A soft cover is needed for the fixed handle of a pair of locking pliers, squeezed with 300 N by oily hands. Measure x rearward from the jaw pivot and y up from the handle's axis.

- Handle outside: at x = 45, 14 mm wide, from y = -12.8 to 11.4; from x = 101 to 135, 15 mm wide and 14.5 mm high; from x = 141 to its end at 155, round, 17.1 mm across.
- The cover goes on from the rear and must stay on without glue.
- A 10 mm screw enters the rear end; its 16.5 mm knob stays at least 12 mm behind the handle.
- A link, 6 mm thick, moves through the underside between x = 62 and 128. At assembly its tail, with a cross pin 10 mm long, is fed in ahead of x = 82, after the cover is on.
- The moving jaw's parts need the underside free ahead of x = 43.
- 200,000 a year.

The handle itself offers the fastening: its round end is thicker than the part ahead of it. A sleeve of TPE, moulded 0.5 mm a side too small, stretches over that end and closes in front of it. It needs neither glue nor screws.

The inside is shaped by two cores, one drawn forward and one rearward. The front room is as wide as the guide behind it, so its core comes out straight. The rear stays open for the screw.

Underneath, a window 11.2 mm wide lets the cross pin in, then narrows to 6.6 mm where only the link moves. The front edge is cut back on a slant to clear the jaw's parts.

For the hand, the cover is up to 24 mm wide, with side walls of roughly 3 to 5 mm. Nineteen grooves across the top, 0.7 mm deep, help an oily palm. A guard 0.8 mm proud runs round the front and along the underside.

CAD program (FreeCAD, mm):

```python
"""Fixed grip."""

import FreeCAD as App
import Part
from FreeCAD import Vector
from math import cos, radians, sin, tan

SHEET = 2
LINK_T = 6
GUIDE_X, GUIDE_END, GUIDE_W, GUIDE_H, GUIDE_R, LIP_X, LIP_GAP = 101, 135, 15, 14.5, 4.5, 78, LINK_T + 0.6
SLEEVE_X, SLEEVE_L, SLEEVE_D = 141, 14, 13
FRAME_END, WRAP_D = SLEEVE_X + SLEEVE_L, SLEEVE_D + 0.1 + 2 * SHEET
WAIST = [(45, -12.2, 160), (86, -10.2), (GUIDE_X, -8), (160, -8.8)]  # the handle's underside is trimmed to this line, deep where the clamping load bends it most
OPEN = -40  # an underside so far down that WAIST alone bounds the room below
TAB = (61, 10.8)
FRAME_ROWS = [(37, 11.7, OPEN, 13.1, 6.2), (45, 11.4, OPEN, 14, 6.6), (53, 11.1, OPEN, 14.6, 6.9), (*TAB, -26, 14.9, 7),
              (LIP_X, 10, -17, GUIDE_W, 7), (88, 9.3, -9.9, GUIDE_W, 6.5),
              *((x, GUIDE_H / 2, -GUIDE_H / 2, GUIDE_W, GUIDE_R) for x in (GUIDE_X, GUIDE_END)),
              *((x, WRAP_D / 2, -WRAP_D / 2, WRAP_D, WRAP_D / 2 - 0.1) for x in (SLEEVE_X, FRAME_END))]
GRIP_W, GRIP_DRAFT = 24, 3
GRIP_SQUEEZE = 0.5  # a side
FIXED_GRIP = [(22, -15.9, 16.9, 9.7, 2.2, 8.9), (45, -14.5, 14.4, 10.1, 2.2, 9.3), (68, -13.3, 13, 10.3, 3.2, 9.5), (90, -11.6, 12.4, 10.8, 5.2, 10.1),
              (112, -10.9, 12.2, 11.6, 7, 10.9), (133, -10.6, 12.2, GRIP_W / 2, 7.5, 11.3), (154.5, -10.6, 12.2, GRIP_W / 2, 7.5, 11.3)]
FIXED_END_R = 1.3
MOUTH = [(10, 25), (31, 25), (31, 18.3), (24, 16.6, 3), (24.5, 11.3, 2), (33, 5.5, 12), (42.7, -7.5, 3), (43, -25), (10, -25)]
BOLSTER_H = 0.8  # the raised guard along the front and underside
BOLSTER = [(20, 22), (33, 22), (40, 10.5, 20), (48, -1.2, 2), (86, 0.8, 100), (101.5, -1, 7), (101, -22), (20, -22)]
CREASE, CREASE_ANGLE = [(38, -8.8, 10.8), (62, -8.2, 11.2), (86, -6.8, 11.5), (102, -8.5, 10.9)], 26
SEAM, SEAM_W = [(40, -14.9), (63, -13.7), (63, -34), (40, -34)], 1.2  # along the underside, from the mouth to the window
WINDOW = [(61.5, 5.6, 1), (82, 5.6, 3), (87, LIP_GAP / 2, 3), (128, LIP_GAP / 2, 1)]  # x and half width; the tail pin goes in at the wide end
RELIEF = [(51, -15.2), (63, -12), (63, -34), (51, -34)]  # clears the link's shoulder when locked
RIB_PITCH, RIB_GAP, RIB_DEPTH = 3, 1.4, 0.7
RIB_ROWS = [(42.5, 4, 10.5), (98, 15, 7.5)]  # first gap, count, and the height where they end


def polar(length, angle, origin=(0, 0)):
    return origin[0] + length * cos(radians(angle)), origin[1] + length * sin(radians(angle))


def outline(corners, place=App.Placement()):
    """A wire of straight sides, each corner rounded by its radius."""
    points = [place.multVec(Vector(*corner[:2])) for corner in corners]
    bends = []
    for i, (point, corner) in enumerate(zip(points, corners)):
        if len(corner) == 2:
            bends.append([point])
            continue
        radius = corner[2]
        back = (points[i - 1] - point).normalize()
        ahead = (points[(i + 1) % len(points)] - point).normalize()
        inward = (back + ahead).normalize()
        half = back.getAngle(ahead) / 2
        setback = radius / tan(half)
        bends.append([point + back * setback, point + inward * (radius / sin(half) - radius), point + ahead * setback])
    edges = []
    for bend, following in zip(bends, bends[1:] + bends[:1]):
        if len(bend) == 3:
            edges.append(Part.Arc(*bend).toShape())
        edges.append(Part.LineSegment(bend[-1], following[0]).toShape())
    return Part.Wire(edges)


def across(x):
    """The place of a section across the grip."""
    return App.Placement(Vector(x, 0, 0), App.Rotation(Vector(1, 1, 1), 120))


def prism(corners, width=40):
    wire = outline(corners, App.Placement(Vector(0, 0, -width / 2), App.Rotation()))
    return Part.Face(wire).extrude(Vector(0, 0, width))


def plan_prism(half, y0, y1):
    """A cut-out seen from above, from x and half widths."""
    place = App.Placement(Vector(0, y0, 0), App.Rotation(Vector(1, 0, 0), 90))
    wire = outline([*half, *((x, -z, *r) for x, z, *r in half[::-1])], place)
    return Part.Face(wire).extrude(Vector(0, y1 - y0, 0))


def channel_section(x, top, under, width, radius, inset=0):
    top, under, half, r = top - inset, under + inset, width / 2 - inset, radius - inset
    return outline([(top, half, r), (under, half, r), (under, -half, r), (top, -half, r)], across(x))


def ruled(sections):
    return Part.makeLoft(sections, True, True)


def smooth(sections):
    return Part.makeLoft(sections, True, False, False, 8)


def grip_section(x, under, top, half, under_r, top_r, proud=0):
    lean = (half + proud) * sin(radians(GRIP_DRAFT))
    side = [(top + proud - lean, half + proud, top_r + proud), (under - proud + lean, half + proud, under_r + proud)]
    return outline([(top + proud, 0), *side, (under - proud, 0), *((y, -z, r) for y, z, r in side[::-1])], across(x))


def grip_body(rows, proud=0):
    return smooth([grip_section(*row, proud) for row in rows])


def grip_end(row, radius):
    """Rounds a grip off beyond its last row."""
    arc = [polar(radius, angle, (-radius, row[0])) for angle in range(0, 81, 20)]
    return smooth([grip_section(x, *row[1:], proud) for proud, x in arc])


bolster = grip_body(FIXED_GRIP, BOLSTER_H).common(prism(BOLSTER))
crease = ruled([
    outline([(-14, 0), (5, 0), (5, 6), (-14, 6)],
            across(x) * App.Placement(Vector(y, z, 0), App.Rotation(Vector(0, 0, 1), CREASE_ANGLE)))
    for x, y, z in CREASE
])
creases = crease.fuse(crease.mirror(Vector(0, 0, 0), Vector(0, 0, 1)))
ribs = Part.makeCompound([
    Part.makeBox(RIB_GAP, GRIP_W, GRIP_W, Vector(x + i * RIB_PITCH, y, -GRIP_W / 2))
    for x, count, y in RIB_ROWS for i in range(count)
]).cut(grip_body(FIXED_GRIP, -RIB_DEPTH))
skin = (
    grip_body(FIXED_GRIP)
    .fuse(grip_end(FIXED_GRIP[-1], FIXED_END_R))
    .fuse(bolster)
    .cut(creases)
    .cut(ribs)
)

# The mouth is as wide inside as the guide, so that its core draws
rows = [(*row[:3], GUIDE_W, 7) for row in [(20, 12.3, OPEN), *FRAME_ROWS[:4]]] + FRAME_ROWS[4:-2]
room = (
    ruled([channel_section(*row, GRIP_SQUEEZE) for row in rows])
    .common(prism([(12, 30), (12, -20), *WAIST, (160, 30)]))
    .fuse(prism(MOUTH))
)
bore = ruled([
    channel_section(*row, GRIP_SQUEEZE) for row in [*FRAME_ROWS[-3:-1], (FRAME_END + 30, *FRAME_ROWS[-1][1:])]
])  # it snaps over the wrapped end
link_opening = (
    plan_prism(WINDOW, -34, -4)
    .fuse(prism(RELIEF, LIP_GAP))
    .fuse(prism(SEAM, SEAM_W))
)

result = skin.cut(room).cut(bore).cut(link_opening).removeSplitter()
Part.show(result)
```
